The operator of a grinder holds a small lever to make the table run fast, and this part is its arm: it carries the hand's pull to a valve stem, against a return spring that reaches 0.94 N·m, and should need only about 10 N at the fingers. From the stem's axis outward it meets the 14 mm stem, which has a 6.2 mm hole straight across, then a hub with an M8 thread from 7 to 17 mm, and at its end a 25 mm ball knob with an M8 thread 14 mm deep, whose centre lies 10.5 mm beyond its flat. It works in coolant splash, and 20 are needed a year.

A handle and a cross pin are both needed at the same place, so one rod does both. It is 8 mm bright bar, turned at one end and threaded at both, 102 mm long.

The tip is 5.96 mm across and enters the stem's cross hole, so turning the lever turns the stem without a separate pin. It ends 1 mm short of the stem's far side and can't rub on the hub there. The M8 thread behind it holds in the hub's wall.

The ball's flat sits 84 mm from the axis and its centre at 94.5 mm, so the fingers hold 0.94 N·m / 94.5 mm = 10 N. Twelve millimetres of thread enter the ball.

The weakest place is the thin tip where it enters the stem. Even if it takes the whole moment in bending, 940 N·mm / 20.8 mm³ gives 45 MPa, which C45 carries without hardening. Blackening is enough against the splash.

The part in CadQuery (millimetres):

```python
"""Lever rod. Its plain tip sits in the stem's cross hole as a cross pin."""

import cadquery as cq

LEVER_REACH = 84
LEVER_THREADS = ((7.5, 19), (LEVER_REACH + 12, LEVER_REACH - 1))  # M8, into the hub and the ball

start = -6
edge = 0.8
shoulder, end = LEVER_THREADS[0][0], LEVER_THREADS[1][0]

rod = (
    cq.Workplane("XY", origin=(0, 0, start))
    .circle(5.96 / 2)
    .extrude(shoulder - start)
    .faces(">Z")
    .workplane()
    .circle(8 / 2)
    .extrude(end - shoulder)
    .faces("<Z or >Z")
    .edges()
    .chamfer(edge)
)

result = rod
```
